A small depth camera looks backward through a slot in a robot's steel service plate, to guide it onto its charger. We need what holds it: one per robot, 300 a year.

Datum is the plate's inner face, on the camera's axis. The plate is 2 mm thick and you're welded to its inside before painting. The camera is 83 wide, 20 high and 24 deep, weighs 70 g, and is pushed in from outside until its face is flush with the plate's outer face. Its back then lies 22 behind the datum. The back has two M3 threads 45 apart, 6 deep, and a 5 mm lead leaves from the middle. Switch nuts on the same plate come to 69 either side of the axis, and live screws not far below, so stay within 12 above and below it. Aim must survive bumps over sills.

The camera has threads only in its back, so the bracket bridges it like a hat: two feet on the plate, two legs and a flat back at exactly 22 mm. That depth puts the camera's face flush when its screws are tight.

It is one strip of 2 mm DC01, 20 high like the camera, laser-cut and bent four times with 2 mm inner radii. The legs stand 92 apart inside, which leaves 4.5 mm on each side of the camera. The feet end at 61 from the axis, 8 short of the switch nuts, and give the weld a flat seat. Steel welds straight to the steel plate, so only the camera's own two screws could work loose and spoil the aim.

The back has two 3.4 mm holes for the M3 screws and a 14 mm hole for the lead. With 70 g to hold on legs this short, stiffness is no concern.

CAD program (CadQuery, mm):

```python
"""Rear bracket. Bridges the rear camera; its feet lie on z = 0, the inside of the service plate."""

import cadquery as cq

CAMERA_H = 20
CAMERA_DEEP, CAMERA_SCREW, BRACKET_T = 24, 22.5, 2
CAMERA_WAY = 14
SERVICE_T = 2
REAR_BRACKET = (46, 61)
CLEAR = {3: 3.4, 4: 4.5, 5: 5.5, 6: 6.6, 8: 9, 10: 11}


(leg, foot), back = REAR_BRACKET, SERVICE_T - CAMERA_DEEP
t = BRACKET_T  # also the bends' inner radius

# half of the bent sheet, from the middle of the back to the end of the foot
bracket = (
    cq.Workplane("XZ")
    .moveTo(0, back)
    .lineTo(leg - t, back)
    .tangentArcPoint((leg, back + t), relative=False)
    .lineTo(leg, -2 * t)
    .tangentArcPoint((leg + 2 * t, 0), relative=False)
    .lineTo(foot, 0)
    .lineTo(foot, -t)
    .lineTo(leg + 2 * t, -t)
    .tangentArcPoint((leg + t, -2 * t), relative=False)
    .lineTo(leg + t, back + t)
    .tangentArcPoint((leg - t, back - t), relative=False)
    .lineTo(0, back - t)
    .close()
    .extrude(CAMERA_H / 2, both=True)
    .mirror("YZ", union=True)
)

# camera screws and the way for the camera
bracket = (
    bracket.copyWorkplane(cq.Workplane("XY"))
    .pushPoints([(-CAMERA_SCREW, 0), (CAMERA_SCREW, 0)])
    .hole(CLEAR[3])
    .pushPoints([(0, 0)])
    .hole(CAMERA_WAY)
)

result = bracket
```
